We need a cover for the belt on the left side of a robot's forearm, 300 a year. It keeps fingers out and fume, spatter and oil mist off the belt, and it will be knocked now and then.

Measure from the forearm's machined side face, with X from the wrist axis. Two pulleys, 36 mm across their rims, turn at X 0 and X -275, and their shafts stand 19 mm proud of the face. The openings to close are an 80 mm bore at X 0, a pocket at X -275, 70 mm long and 92 mm high, and a cast window that runs through the pocket from X -339 to X -128 and is 66 mm high.

The face has round ends of 52 mm radius about X 0 and X -302. It carries a rubber gasket, 0.8 mm thick when squeezed, whose edge lies 51 mm from the middle line. The M4 threads are at (45, 0), (-76, ±45), (-209, ±45) and (-347, 0). A mechanic must get the cover off with a hex key.

The cover is a shallow tray with round ends. At 300 a year a pressing tool would not pay, and thin sheet would dent, so it is sand cast in A356, with 4 mm walls, and painted.

It is 25 mm deep. Less the 4 mm roof and plus the gasket, that leaves 21.8 mm inside, 2.8 mm more than the shafts need. The sides lean in by 9°, which lets the pattern draw easily, and the outer edge is rounded by 8 mm.

The rim's outer edge lies 51.1 mm from the middle line, in line with the gasket, and its inside clears the 92 mm pocket. It is cast with 2.5 mm of stock and faced flat, because the seal depends on it.

Inside, a post stands at each screw, tapering from 18 mm at the roof to 16 mm at the rim. From outside, notches are milled down to 7 mm above the rim. The screws stay short, their heads lie within the cover's outline, and a hex key reaches them straight on.

CAD program (CadQuery, mm):

```python
"""Left cover, drawn on the forearm without its gasket: the wrist axis is at X 640, and the faced rim lies on the side face at Y 63. Fitted, it sits 0.8 further out. Y points out of the side face, and Z is the height from the middle line."""

import cadquery as cq

FOREARM = 640
STOCK = 2.5
CLEAR = {3: 3.4, 4: 4.5, 5: 5.5, 6: 6.6, 8: 9, 10: 11, 16: 18}
FORK_REAR = 338
FORK_R = 52
LEFT_FACE = 63
LEFT_COVER = 88
COVER_WALL = 4
COVER_SCREWS = [(x, z) for x in (431, 564) for z in (-45, 45)] + [(FOREARM + 45, 0), (FORK_REAR - 45, 0)]
COVER_GRIP = 7

MIDDLE = (FORK_REAR + FOREARM) / 2
ROOT = LEFT_FACE - STOCK


def outward(level, x=0):
    """A workplane square to Y that looks out of the side face."""
    return cq.Workplane(cq.Plane(origin=(x, level, 0), xDir=(1, 0, 0), normal=(0, 1, 0)))


def inward(level):
    """A workplane square to Y that looks into the side face."""
    return cq.Workplane("XZ", origin=(0, level, 0))


def fork(level, inset=0):
    """The forearm and its covers, seen along the wrist's axis."""
    r = FORK_R - inset
    return outward(level, MIDDLE).slot2D(FOREARM - FORK_REAR + 2 * r, 2 * r)


skin = fork(ROOT, 0.5).extrude(LEFT_COVER - ROOT, taper=9).faces(">Y").edges().fillet(8)

room_r = FORK_R - 0.5 - COVER_WALL
room_outline = (
    cq.Sketch()
    .rect(FOREARM - FORK_REAR + 2 * room_r, 2 * room_r)
    .vertices()
    .fillet(room_r - 1)
)
screw_bosses = inward(LEFT_COVER).pushPoints(COVER_SCREWS).circle(18 / 2).extrude(LEFT_COVER - ROOT, taper=2)
room = (
    outward(ROOT, MIDDLE)
    .placeSketch(room_outline)
    .extrude(LEFT_COVER - COVER_WALL - ROOT, taper=9)
    .faces(">Y")
    .edges()
    .fillet(4)
    .cut(screw_bosses)
)

rim = fork(ROOT, -1).extrude(STOCK)
screws = outward(LEFT_FACE).pushPoints(COVER_SCREWS).circle(CLEAR[4] / 2).extrude(COVER_GRIP + 1)
notch_depth = LEFT_COVER - LEFT_FACE - COVER_GRIP
side_notches = (
    inward(LEFT_COVER)
    .pushPoints([(x, 50.5 if z > 0 else -50.5) for x, z in COVER_SCREWS[:4]])
    .slot2D(20, 9, 90)
    .extrude(notch_depth)
)
end_notches = (
    inward(LEFT_COVER)
    .pushPoints([(FOREARM + 50.5, 0), (FORK_REAR - 50.5, 0)])
    .slot2D(20, 9)
    .extrude(notch_depth)
)

result = skin.cut(room).cut(rim).cut(screws).cut(side_notches).cut(end_notches)
```
